This floor carries a robot's upper body above an open sensing slit; 150 a year. Origin: the robot's middle, y to the rear, heights from the ground.

It rests at 233 mm on six M6 standoffs at (±112, ±102) and (±48, 178). Four frame posts stand on it at (±60, −25) and (±60, 85), held by M5 screws from below. A shove at the chest pulls or pushes each post with 175 N.

A lidar, 76 mm across, sits below at (0, −150) and must come out from above. Cables rise at (±112, 128) in grommets for 24 mm holes. Four floor sensors above look out and down at 28°, starting 165 mm out from (±40, 0) and 247 mm high, at 10° to either side of straight ahead and straight back; their 12 mm beams need a way through. Each sensor's holder has an M4 screw 120 mm out and a peg 140 mm out, on the same line.

Relay, contactors and brake chopper are changed from above, with the robot built. Each has two M4 screws: the relay at (±45, 30), the contactors at x = −124 and −70 with y = 52 and y = 2, the chopper at (69, 24) and (127, 24). The skirt around has an inner radius of about 220 mm. It stands on this floor by five blocks, each with one M4 screw from above, 150 mm from the middle and 72° apart, the first straight back. Keep the weight down.

Equipment that is changed from above cannot have nuts below, so the plate itself must hold threads. I take 4 mm aluminium 6061-T6: enough for M4 threads, and about a third of steel's weight.

For strength, treat the way from a front post to its nearest standoff, 93 mm, as a strip 100 mm wide. Then 175 × 93 / (100 × 4² / 6) = 61 MPa, well under the alloy's yield of about 240 MPa.

The disc is 430 mm across, which leaves about 5 mm to the skirt. An 80 mm hole lets the lidar out. Four notches, 18 mm wide and open to the rim from 168 mm outward, are the way for the sensors' beams. The lower edge of a 12 mm beam reaches the plate's top at about 171 mm, so notches from 172 mm would clip it by about 1 mm; from 168 mm they leave it about 3 mm, measured along the plate. Next to each, a 4.5 mm hole takes a locating peg on the sensor's holder, so that one screw is enough and the aim is kept.

All openings are laser cut in one go; the 17 M4 threads are drilled and tapped in a jig.

CAD program (CadQuery, mm):

```python
"""Deck."""

import math
import cadquery as cq

BASE_R = 229
PLATE = 4
UNIT_EAR = 13
LIDAR_Y = -150
LIDAR_D = 76
STANDOFF_AT = [(112, -102), (112, 102), (48, 178)]
DECK_Z = 233
DECK_R = 215
RISER_AT, GROMMET_HOLE = (112, 128), 24  # where the cables cross the lidar's plane, behind a standoff
SKIRT_BLOCK_R = 150
SKIRT_BLOCK_COUNT = 5
CLIFF_X = 40
CLIFF_ANGLES = (80, 100, 260, 280)
CLIFF_SCREW_R = 120
CLIFF_PEG_R = 140
CLIFF_NOTCH = (168, 18)  # start and width; a beam's lower edge meets the plate's top at 171
STOP_RELAY, STOP_RELAY_AT, CONTACTOR, CONTACTORS, CHOPPER, CHOPPER_AT = (76, 46, 60), (0, 30), (40, 44, 46), [(-97, 52), (-97, 2)], (44, 80, 28), (98, 24)
POST_X = 60
POST_YS = (-25, 85)
SIDES = (1, -1)
CLEAR = {3: 3.4, 4: 4.5, 5: 5.5, 6: 6.6}


def sin(angle):
    return math.sin(math.radians(angle))


def cos(angle):
    return math.cos(math.radians(angle))


def both(*points):
    """Points, and their mirror images across the robot's middle."""
    return [(side * x, y) for x, y in points for side in SIDES]


def ear_holes(width, x=0, y=0):
    """Of a unit of that width which stands at x, y."""
    return [(x + side * (width / 2 + UNIT_EAR - 6), y) for side in SIDES]


def circle(r, count, start=0):
    return [(r * cos(start + 360 * k / count), r * sin(start + 360 * k / count)) for k in range(count)]


def on_holders(r):
    """The point at r along each cliff holder."""
    return [(x + r * cos(angle), r * sin(angle)) for x, angle in CLIFF_HOLDERS]


DECK_TOP = DECK_Z + PLATE
STANDOFFS, RISERS = both(*STANDOFF_AT), both(RISER_AT)
SKIRT_BOLTS = circle(SKIRT_BLOCK_R, SKIRT_BLOCK_COUNT, 90)
CLIFF_HOLDERS = [(math.copysign(CLIFF_X, cos(angle)), angle) for angle in CLIFF_ANGLES]
DECK_UNIT_BOLTS = [hole for unit, places in ((STOP_RELAY, [STOP_RELAY_AT]), (CONTACTOR, CONTACTORS), (CHOPPER, [CHOPPER_AT])) for place in places for hole in ear_holes(unit[0], *place)]
POSTS = both(*[(POST_X, y) for y in POST_YS])
DECK_THREADS = SKIRT_BOLTS + on_holders(CLIFF_SCREW_R) + DECK_UNIT_BOLTS

start, width = CLIFF_NOTCH
notch = (
    cq.Workplane("XY", origin=(0, 0, DECK_Z))
    .center((start + BASE_R) / 2, 0)
    .rect(BASE_R - start, width)
    .extrude(PLATE)
    .edges("|Z")
    .fillet(3)
)

deck = cq.Workplane("XY", origin=(0, 0, DECK_Z)).circle(DECK_R).extrude(PLATE)
for x, angle in CLIFF_HOLDERS:
    deck = deck.cut(notch.rotate((0, 0, 0), (0, 0, 1), angle).translate((x, 0, 0)))

deck = (
    deck.faces(">Z")
    .workplane(origin=(0, 0, DECK_TOP))
    .pushPoints(STANDOFFS)
    .hole(CLEAR[6])
    .pushPoints(POSTS)
    .hole(CLEAR[5])
    .pushPoints(on_holders(CLIFF_PEG_R))
    .hole(CLEAR[4])
    .pushPoints(RISERS)
    .hole(GROMMET_HOLE)
    .pushPoints([(0, LIDAR_Y)])
    .hole(LIDAR_D + 4)  # the lidar is changed through it
    .pushPoints(DECK_THREADS)
    .hole(4)
)

result = deck
```
